Three inductive switches, M8 x 1 and 22 mm long, sense a steel disc of 95 mm radius that marks the home and end positions of a tilting axis. Each needs a holder on a flat wall, on two M5 threads 20 mm apart along the tangent at 104 mm radius; the disc is 6 mm thick and its middle runs 8.2 mm above that wall. The switch must point at the axis from about 1 mm away, and its switching angle must be adjustable by at least 1 degree each way at set-up. It works in a closed, dry hood, with no load but the cable's weight; 900 a year.

Adjustment decides the shape. The two M5 screws pass through slots 9 x 6 mm that lie along the tangent, so the block moves 2 mm each way. At the disc's edge, 95 mm from the axis, that is 1.2 degrees.

The switch screws into an M8 x 1 thread right through the 12 mm thickness, 8.2 mm up, level with the middle of the disc. Turning it in its thread sets the 1 mm gap, and a nut locks it.

The block is 32 mm long and 18 mm high, milled from 6061-T6, which threads cleanly and needs no paint in a dry hood. Between thread and slots only 1.5 mm of metal remains; that is enough for a switch that nothing pushes. Upright corners are rounded 2 mm.

CAD program (build123d, mm):

```python
"""Switch holder."""

from collections import namedtuple
from build123d import *

X = Vector(1, 0, 0)
Y = Vector(0, 1, 0)
FLIP = Rot(180, 0, 0)
ABOVE, BELOW = (Align.CENTER, Align.CENTER, Align.MIN), (Align.CENTER, Align.CENTER, Align.MAX)
PITCH = {3: 0.5, 4: 0.7, 5: 0.8, 6: 1, 8: 1.25, 10: 1.5, 12: 1.75}
G18, G14, G12, G34 = 9.728, 13.157, 20.955, 26.441  # pipe threads G1/8, G1/4, G1/2, G3/4
PITCH |= {G18: 0.907, G14: 1.337, G12: 1.814, G34: 1.814}
AXIS_Z = 160
TABLE_X = 236
WHEEL_X = 77.5
BASE_L = 377
JOURNAL_END = 140
SUPPORT, SUPPORT_SEAT = (130, 160, 15), 14.8  # crossed roller bearing; its inner ring is nipped and its outer ring floats
CLAMP_T = 8
DOG_T = 6
HOLDER_H = 18
HOLDER_SLOT = (9, 6)
SHEET = 2
Holes = namedtuple("Holes", "kind places d depth pitch", defaults=[0])


def level(z):
    return Pos(0, 0, z)


def lifted(places, by, flip=False):
    return [p * level(by) * (FLIP if flip else Pos()) for p in places]


def tapped(places, d, depth, pitch=None):
    return Holes("tap", places, d, depth, pitch or PITCH[d])


def tap_drill(h):
    """Diameter and depth of the hole under a thread."""
    return round((h.d - h.pitch) * 20) / 20, h.depth + 2 * h.pitch


def cut(holes):
    for h in holes:
        with Locations(h.places):
            Cylinder(h.d / 2, h.depth, align=BELOW, mode=Mode.SUBTRACT)
            if h.kind == "tap":
                core, depth = tap_drill(h)
                Cylinder(core / 2, depth, align=BELOW, mode=Mode.SUBTRACT)
            if h.kind == "chamfer":
                Cone(h.d / 2, h.d / 2 + h.depth, h.depth, align=BELOW, mode=Mode.SUBTRACT)
        if h.kind == "gallery":
            with Locations(lifted(h.places, -h.depth, flip=True)):
                Cone(h.d / 2, 0, 0.3 * h.d, align=ABOVE, mode=Mode.SUBTRACT)


TILT_AT = Plane((WHEEL_X, 0, AXIS_Z), x_dir=Y, z_dir=X).location
CLAMPS_AT = TILT_AT * level(TABLE_X + JOURNAL_END - SUPPORT_SEAT + SUPPORT[2] - WHEEL_X)
DOG_AT = CLAMPS_AT * level(CLAMP_T)
HOLDER_SCREWS = [Pos(0, y) for y in (-10, 10)]
SWITCH_AT = Plane((6, 0, DOG_AT.position.X + DOG_T / 2 - BASE_L - SHEET), z_dir=X).location
HOLDER_HOLES = [tapped([SWITCH_AT], 8, 12, pitch=1)]  # sensor M8

with BuildPart() as holder:
    Box(12, 32, HOLDER_H, align=ABOVE)
    fillet(holder.edges().filter_by(Axis.Z), 2)
    with BuildSketch():  # the slots set the switching point
        with Locations(HOLDER_SCREWS):
            SlotOverall(*HOLDER_SLOT, rotation=90)
    extrude(amount=HOLDER_H, mode=Mode.SUBTRACT)
    cut(HOLDER_HOLES)

result = holder.part
```
